- Job: carries a robot joint's wires through its fast hollow motor shaft, and turns a magnetic code ring at the rear with the joint's output.
- Datum: front end of the output flange's bore, z = 0, measured toward the rear.
- Output flange: bore 17 mm from z = 0 to 17.5; an M3 set screw bears on the part at z = 3.
- Motor shaft around it: bore 23 mm, z = 18 to 144.4, turning at 2,020 rpm.
- Code ring hub: bore 17 mm, z = 145.4 to 148, needs a stop on its front side.
- Steady bearing: 17 × 23 × 4 mm, z = 151 to 155.
- Inside: a wire liner of 14 mm outside diameter.
- The part must slide 0.7 mm each way when the reading gap is set.
- Load: only bearing and wire friction. Output speed 20 rpm.
- 2,000 a year.

The load is slight, so straightness and two good seats matter most. I turn the tube from 6061-T6, 156 mm long with a 14 mm bore.

Both ends are 16.97 mm in diameter. That slides in the flange's 17 mm bore for setting, and takes the hub and steady bearing at the rear. Between them the tube stays at 18 mm, a 2 mm wall, which leaves 2.5 mm all round to the fast shaft.

The two steps do work. The rear one, at z = 145.4, is the hub's stop. The front one stands at z = 18.2, so the tube can move forward 0.7 mm before it meets the flange.

The set screw locks on plain diameter, so any position within the travel will do. The rear end stands 1 mm past the bearing. Both mouths have a 0.4 mm chamfer inside for the liner, and the outer end edges 0.3 mm for entry.

The part in FreeCAD (millimetres):

```python
"""Large wire tube.

The brief's datum, the front end of the flange's bore, lies at z = -104 here; z points to the rear, as in the brief.
"""

import FreeCAD as App
import Part
from FreeCAD import Vector
from math import hypot

SLIP_FIT = 0.015  # on the radius

BOARD = 1.6
CARRIER = 5
SEAL_WIDTH = 4
CODE_THICK, CODE_SEAT = 1.5, 1.2  # thickness of the ring, and of the hub under it
READER = 0.9
READ_GAP = 0.4
READ_TRAVEL = 0.7  # each way
TUBE_BOSS = 6

band = 10
out = 92
rigid_width, roller_width, brim, flange, plate = 14, 23, 4, 16, 5
stack, end_turn, coil_lap = 30, 6, 0
tube, tube_stock, tube_bore = 8.5, 9, 7
lower_post = 29

floor = -band / 2 - 1
z_face = -out + floor
z_rigid = z_face + flange
z_roller = z_rigid + rigid_width
z_brim = z_roller + roller_width
z_plate = z_brim + brim
z_shoulder = z_plate + plate
z_stator = z_shoulder + 2
z_stack = z_stator + end_turn
z_stack_end = z_stack + stack
z_coil_end = z_stack_end + end_turn
z_hub = z_coil_end - coil_lap  # the rear coils may reach over the rear bearing's boss
z_web = z_hub + 5
z_brake = z_web + 5
z_carrier = z_brake + lower_post
z_code = z_carrier - BOARD - READER - READ_GAP - CODE_THICK  # underside of the code rings
z_pocket = z_rigid - SEAL_WIDTH - 0.5  # floor of the seal's pocket in the output flange


def chamfered(profile):
    """The corners of a profile of (r, z) or (r, z, chamfer)."""
    points = []
    for before, (r, z, *size), after in zip(profile[-1:] + profile[:-1], profile, profile[1:] + profile[:1]):
        for other in (before, after) if size else ():
            share = size[0] / hypot(other[0] - r, other[1] - z)
            points.append((r + (other[0] - r) * share, z + (other[1] - z) * share))
        if not size:
            points.append((r, z))
    return points


def half_section(profile):
    points = [Vector(r, 0, z) for r, z in chamfered(profile)]
    return Part.Face(Part.makePolygon(points + points[:1]))


start, end = z_face - TUBE_BOSS, z_carrier + CARRIER
seat = tube - SLIP_FIT
profile = [(tube_bore, start, 0.4), (seat, start, 0.3), (seat, z_pocket + READ_TRAVEL), (tube_stock, z_pocket + READ_TRAVEL),
           (tube_stock, z_code - CODE_SEAT), (seat, z_code - CODE_SEAT), (seat, end, 0.3), (tube_bore, end, 0.4)]

result = half_section(profile).revolve(Vector(0, 0, 0), Vector(0, 0, 1), 360)
Part.show(result)
```
